One link, 24,000 a year, serves as both thigh and shin of a classroom walking robot and holds a micro servo with a 22.4 x 11.8 mm case and ear holes 27.6 mm apart, whose lead cannot be detached. Take the midpoint between the ear holes as origin, with y along the ears and z = 0 where a shin's ears seat, the case's bottom toward +z; a thigh's ears seat at z = 4.5, its case's bottom toward -z. A thigh also carries the next servo's horn against a face at y = -16, with its axis at x = 36, z = -2 and 2 mm screws there and 11.5 mm further up z, while a shin carries a 24 mm foot on the outside of that same side, centred at x = 32, z = 2.5. The foot load to design for is 1.9 N along z, 63 mm out from a thigh's origin, and a stalled servo gives 0.15 N m.

At 24,000 a year this is an injection moulding, in ABS for toughness and for holding self-tapping screws. A forked seat, 2 mm thick and 22.9 mm between its arms, is open at one end, so the servo slides in sideways and its lead never has to be threaded through.

Ear bosses rise to 4.5 mm for the thigh's servo; the shin's sits on the flat back. The 1.6 mm pilot holes run right through and serve both.

A 2 mm side plate steps down 10 mm beyond the seat, which brings material round the horn's axis and gives the foot a 25 mm wide face. The 2.1 mm horn holes fit closely, and so locate the horn.

The fork arms are weakest. The foot's load puts 1.9 N x 61 mm = 116 N mm on a thigh's. A knee servo stalled by a foot that is blocked from above or below presses there, 27 mm out from its axis, with 150 / 27 = 5.6 N, and so puts 5.6 N x 61 mm = 340 N mm on them. Shared by two sections of 3.0 mm³, with the side plate's help left out, these give 19 and 56 MPa; ABS yields at about 40, so the arms alone bear the foot's load but not the stall. For that they need the side plate, which stands on edge beside one of them: its 2 x 15 mm section, 75 mm³, takes the whole 340 N mm at 4.5 MPa.

The mould parts at the seat's back, with half a degree of draft each way on the plate's inner face; one slide forms its outside. Three small bosses on the back and a socket on the plate are also moulded.

The part in CadQuery (millimetres):

```python
"""Leg segment. Thigh and shin alike: a forked seat for a servo's ears, and a jogged side plate for a horn or a foot."""

import math
import cadquery as cq

SERVO_L = 22.4
SERVO_W = 11.8
EAR_PITCH = 27.6
DRAFT = 0.5
SEAT_T, SEAT_HALF, SEAT_REAR, SEAT_FRONT, SEAT_CORNER_R = 2, 16, 6, 18, 5.5
FORK_CLEAR, FORK_LEAD_IN, ROOT_R = 0.25, 0.6, 0.5
EAR_BOSS_D, EAR_BOSS_H = 4.4, 4.5
BACK_BOSS_H = 2.5
BACK_BOSSES = ((9.5, 13.8, 4, 1.6), (9.5, -13.4, 4, 1.6), (13.5, 0, 5, 2.1))  # x, y, outside, hole
EJECTOR_MARKS, EJECTOR_D, EJECTOR_DEPTH = ((14.5, 12), (15, -12.5), (8.8, -7.5)), 4, 0.1
PLATE_T, PLATE_H, PLATE_END, PLATE_JOG, PLATE_CORNER_R = 2, 15, 43, 10, 6
KNEE_X, KNEE_Z, KNEE_HOLE_D = 36, -2, 2.1  # the horn's two screws fit closely, and so locate it
SOCKET_AT, SOCKET_D, SOCKET_L, SOCKET_HOLE_D = (17, PLATE_H / 2), 5.5, 2.5, 3
PILOT_D = 1.6
LEAD_IN = 0.3
ARM_HOLES = (4.3, 11.5)
EAR_PILOTS = [(0, EAR_PITCH / 2), (0, -EAR_PITCH / 2)]


def plate_inner_y(z):
    """The side plate's inner face leans away from the seat's back both ways, for draft."""
    return -SEAT_HALF - abs(z) * math.tan(math.radians(DRAFT))


outer = cq.Workplane("XZ", origin=(0, -SEAT_HALF - PLATE_T, 0))
plate = (
    outer.polyline([(-SEAT_REAR, 0), (SEAT_FRONT, 0), (SEAT_FRONT + PLATE_JOG, -PLATE_JOG), (PLATE_END, -PLATE_JOG), (PLATE_END, PLATE_H), (-SEAT_REAR, PLATE_H)])
    .close()
    .extrude(-PLATE_T)
    .edges("|Y")
    .filter(lambda e: e.Center().z > PLATE_H - 1 or e.Center().x > PLATE_END - 1)
    .fillet(PLATE_CORNER_R)
)
inside = (
    cq.Workplane("YZ")
    .polyline([(plate_inner_y(-PLATE_H), -PLATE_H), (0, -PLATE_H), (0, PLATE_H), (plate_inner_y(PLATE_H), PLATE_H), (-SEAT_HALF, 0)])
    .close()
    .extrude(PLATE_END, both=True)
)

fork = (
    cq.Workplane("XY")
    .center(-SEAT_REAR, 0)
    .rect(2 * (SEAT_REAR + SERVO_W / 2 + FORK_CLEAR), SERVO_L + 2 * FORK_CLEAR)
    .extrude(SEAT_T)
    .edges("|Z")
    .fillet(ROOT_R)
)
seat = (
    cq.Workplane("XY")
    .moveTo(-SEAT_REAR, -SEAT_HALF - 1)
    .rect(SEAT_REAR + SEAT_FRONT, 2 * SEAT_HALF + 1, centered=False)
    .extrude(SEAT_T)
    .edges("|Z and >X and >Y")
    .fillet(SEAT_CORNER_R)
    .cut(fork)
    .edges("|Z and <X")
    .filter(lambda e: abs(e.Center().y) < SERVO_L / 2 + 1)
    .chamfer(FORK_LEAD_IN)
)

# the fillet where the seat's cross bar meets the side plate
root_y = plate_inner_y(SEAT_T + ROOT_R)
root_mid = ROOT_R * (1 - math.sqrt(0.5))
root = (
    cq.Workplane("YZ")
    .workplane(offset=SERVO_W / 2 + FORK_CLEAR)
    .moveTo(root_y - ROOT_R, SEAT_T - ROOT_R)
    .lineTo(root_y + ROOT_R, SEAT_T - ROOT_R)
    .lineTo(root_y + ROOT_R, SEAT_T)
    .threePointArc((root_y + root_mid, SEAT_T + root_mid), (root_y, SEAT_T + ROOT_R))
    .lineTo(root_y - ROOT_R, SEAT_T + ROOT_R)
    .close()
    .extrude(SEAT_FRONT - SERVO_W / 2 - FORK_CLEAR)
)

ear_boss = (
    cq.Workplane("XY", origin=(0, 0, SEAT_T))
    .moveTo(0, EAR_PITCH / 2)
    .circle(EAR_BOSS_D / 2 - 0.1)
    .extrude(EAR_BOSS_H - SEAT_T, taper=2 * DRAFT)
)
plate_ear_boss = (
    cq.Workplane("XY", origin=(0, 0, SEAT_T))
    .moveTo(-EAR_BOSS_D / 2, -SEAT_HALF - 1)
    .lineTo(EAR_BOSS_D / 2, -SEAT_HALF - 1)
    .lineTo(EAR_BOSS_D / 2, -EAR_PITCH / 2)
    .threePointArc((0, -EAR_PITCH / 2 + EAR_BOSS_D / 2), (-EAR_BOSS_D / 2, -EAR_PITCH / 2))
    .close()
    .extrude(EAR_BOSS_H - SEAT_T, taper=2 * DRAFT)
)

segment = plate.cut(inside).union(seat).union(root).union(ear_boss).union(plate_ear_boss)

# the holes in which 2 mm screws cut their thread, with a lead-in
for face in (cq.Plane((0, 0, EAR_BOSS_H), (1, 0, 0), (0, 0, 1)), cq.Plane((0, 0, 0), (1, 0, 0), (0, 0, -1))):  # a thigh takes its servo on the bosses, a shin on its back
    segment = (
        segment.copyWorkplane(cq.Workplane(face))
        .pushPoints(EAR_PILOTS)
        .cskHole(PILOT_D, PILOT_D + 2 * LEAD_IN, 90, depth=EAR_BOSS_H)
    )

for x, y, d, hole in BACK_BOSSES:
    boss = cq.Solid.makeCone(d / 2, d / 2 - 0.05, BACK_BOSS_H, cq.Vector(x, y, 0), cq.Vector(0, 0, -1))
    segment = (
        segment.union(cq.Workplane(obj=boss))
        .copyWorkplane(cq.Workplane("XY", origin=(0, 0, SEAT_T)))
        .pushPoints([(x, y)])
        .hole(hole)
    )

segment = (
    segment.copyWorkplane(cq.Workplane("XY", origin=(0, 0, SEAT_T)))
    .pushPoints(EJECTOR_MARKS)
    .circle(EJECTOR_D / 2)
    .cutBlind(-EJECTOR_DEPTH)
)

socket = cq.Solid.makeCone(SOCKET_D / 2, SOCKET_D / 2 - 0.05, SOCKET_L, outer.plane.toWorldCoords(SOCKET_AT), outer.plane.zDir)
segment = (
    segment.union(cq.Workplane(obj=socket))
    .copyWorkplane(outer.workplane(offset=SOCKET_L))
    .pushPoints([SOCKET_AT])
    .hole(SOCKET_HOLE_D)
    .copyWorkplane(outer)
    .pushPoints([(KNEE_X, KNEE_Z + r) for r in (0, *ARM_HOLES)])
    .hole(KNEE_HOLE_D)
)

result = segment
```
